A robot vacuum backs up to its dust station, and this piece makes the airtight joint between them. Measured from the docked robot's centre toward the station, the robot's tail is a nearly upright cylinder, which narrows from 170.6 mm radius at a height of 53 mm to 170.2 mm at 20 mm, with a port 56 × 20 mm centred 36.5 mm above the floor. The station's front panel, 2.5 mm thick and hollow with a radius of 250 mm, has its face at 176 mm in the middle and an opening of 62 × 27 mm with 10 mm corners. Behind it begins a rigid duct with a mouth of 48 × 21 mm. The duct's face is 61 mm wide, with upright edges rounded to almost 4 mm, and leans back by 0.6°: it stands at 187.0 mm at a height of 23 mm and at 187.2 mm at a height of 50 mm. All openings share one centre. Up to 12 kPa of suction acts inside, the robot presses only with its wheels, and it docks daily for years. 100,000 a year.

The robot can't press hard, so the lip has to be soft and fit the tail before it is squeezed. I mould it in TPE and shape its face to a cylinder of 170.2 mm radius, which overlaps the tail by 0.4 mm at the top edge and only touches it at the bottom. How well the lower edge seals is to be tested. In the middle it stands 5.8 mm out from the panel.

A neck of 62 × 27 mm fills the panel's opening and runs back to the duct, where it should be squeezed by about 0.3 mm. The duct's face leans back, so the upper edge sets the neck's length: a neck that ended at 187.1 mm would be squeezed by only 0.1 mm at its lower edge and stand 0.1 mm clear of the duct at its upper edge, where air would leak in. Mine ends at 187.5 mm. That squeezes it by 0.3 mm at the top and 0.5 mm at the bottom; at the sides, where the duct's edges are rounded, the inner 1 mm of its wall seals. One piece then seals both joints, and no dust gets behind the panel. In front, a flange of 70 × 33 mm lies on the panel's hollow face and is glued there.

The bore is 56 × 21 mm, as large as the robot's port, so dirt meets no narrow edge at the entry. At 12 kPa, suction over that bore draws robot and lip together with about 14 N, which helps the seal once the motor runs.

The model, in FreeCAD:

```python
"""Port lip. The origin is on the floor under the station's upright axis, 247 mm behind the docked robot's centre; y points away from the robot and z up."""

import math
import FreeCAD as App
import Part
from FreeCAD import Vector

DRAFT = 0.6
BIN_R = 170.6
TOWER_Y = 247
RECESS_Y = -61
PANEL_Y, PANEL_R = -71, 250
LIP_SIZE, LIP_NECK, LIP_BORE, PORT_Z = (70, 33), (62, 27), (56, 21), 36.5
FAR = 400


def port_outline(size, r, y, inset=0):
    """The port's rounded rectangle, upright at the level y."""
    r -= inset
    x, z = size[0] / 2 - inset - r, size[1] / 2 - inset - r
    corners = []
    for cx, cz, turn in ((x, z, 0), (-x, z, 90), (-x, -z, 180), (x, -z, 270)):
        angles = [math.radians(turn + a) for a in (0, 45, 90)]
        corners.append([Vector(cx + r * math.cos(a), y, PORT_Z + cz + r * math.sin(a)) for a in angles])
    edges = []
    for i, points in enumerate(corners):
        edges.append(Part.Arc(*points).toShape())
        edges.append(Part.LineSegment(points[2], corners[(i + 1) % 4][0]).toShape())
    return Part.Wire(edges)


def drafted(size, r, start, end, draft=DRAFT):
    """The outline, extruded from the level start, where it is widest, to the level end."""
    inset = abs(end - start) * math.tan(math.radians(draft))
    return Part.makeLoft([port_outline(size, r, start), port_outline(size, r, end, inset)], True, True)


# The dock panel: hollow in the middle for the robot's tail
hollow = Part.makeCylinder(PANEL_R, FAR, Vector(0, PANEL_Y - PANEL_R, 0))
lip = drafted(LIP_SIZE, 13, PANEL_Y, PANEL_Y - 12, 2).common(hollow)

neck_start, neck_end = PANEL_Y - 4, RECESS_Y + 1.5  # the duct's leaning face squeezes its end by 0.3 to 0.5
neck = Part.Face(port_outline(LIP_NECK, 10, neck_start)).extrude(Vector(0, neck_end - neck_start, 0))
lip = lip.fuse(neck).removeSplitter()

lip = lip.cut(drafted(LIP_BORE, 7, PANEL_Y - 12, RECESS_Y + 2))
lip = lip.cut(Part.makeCylinder(BIN_R - 0.4, FAR, Vector(0, -TOWER_Y, 0)))

result = lip.removeSplitter()
Part.show(result)
```
